The cast base of a floor-mounted robot has a large opening in each side, which must be closed against knocks and dirt but stay easy to open. Datum: the centre of the opening.

- Opening: 272 × 134 mm, in a flat painted face about 348 wide.
- Floor: 107 below the datum; top of the face: 105 above it.
- Four M8 threads in the face, on a 310 × 172 rectangle.
- On one side a rating plate of 146 × 80 is mounted at the centre, with four M3 screws on a 134 × 68 rectangle.
- Load: boots and trolleys only.
- 1,200 a year, two to a robot.

A flat plate is enough, since the face is flat and nothing presses on it but knocks. It is 3.04 mm DC01, laser-cut and powder-coated, with no bends and no tooling.

At 346 × 206 mm it overlaps the opening by about 36 mm all round and takes in the four screws. Its lower edge stays 4 mm off the floor. The corners have 8 mm radii.

The M3 holes are tapped straight into the sheet, which gives six turns of thread, so the rating plate needs no nuts behind. Both sides use the same plate: the spare M3 holes on one side cost less than a second part number.

The part in CadQuery (millimetres):

```python
"""Side plate."""

import cadquery as cq

CLEAR = {3: 3.4, 4: 4.5, 5: 5.5, 6: 6.6, 8: 9, 10: 11, 12: 13.5, 16: 17.5}


def grid(x, y, at=(0, 0)):
    return [(at[0] + i * x / 2, at[1] + j * y / 2) for i, j in ((-1, -1), (1, -1), (1, 1), (-1, 1))]


SIDE_SCREWS = grid(310, 172)

SHEET = 3.04
RATING_SIZE = (146, 80)
RATING_SCREWS = grid(RATING_SIZE[0] - 12, RATING_SIZE[1] - 12)

result = (
    cq.Workplane("XY")
    .rect(346, 206)
    .extrude(SHEET)
    .edges("|Z")
    .fillet(8)
    .faces(">Z")
    .workplane(origin=(0, 0, SHEET))
    .pushPoints(SIDE_SCREWS)
    .hole(CLEAR[8])
    .pushPoints(RATING_SCREWS)
    .hole(3)
)
```
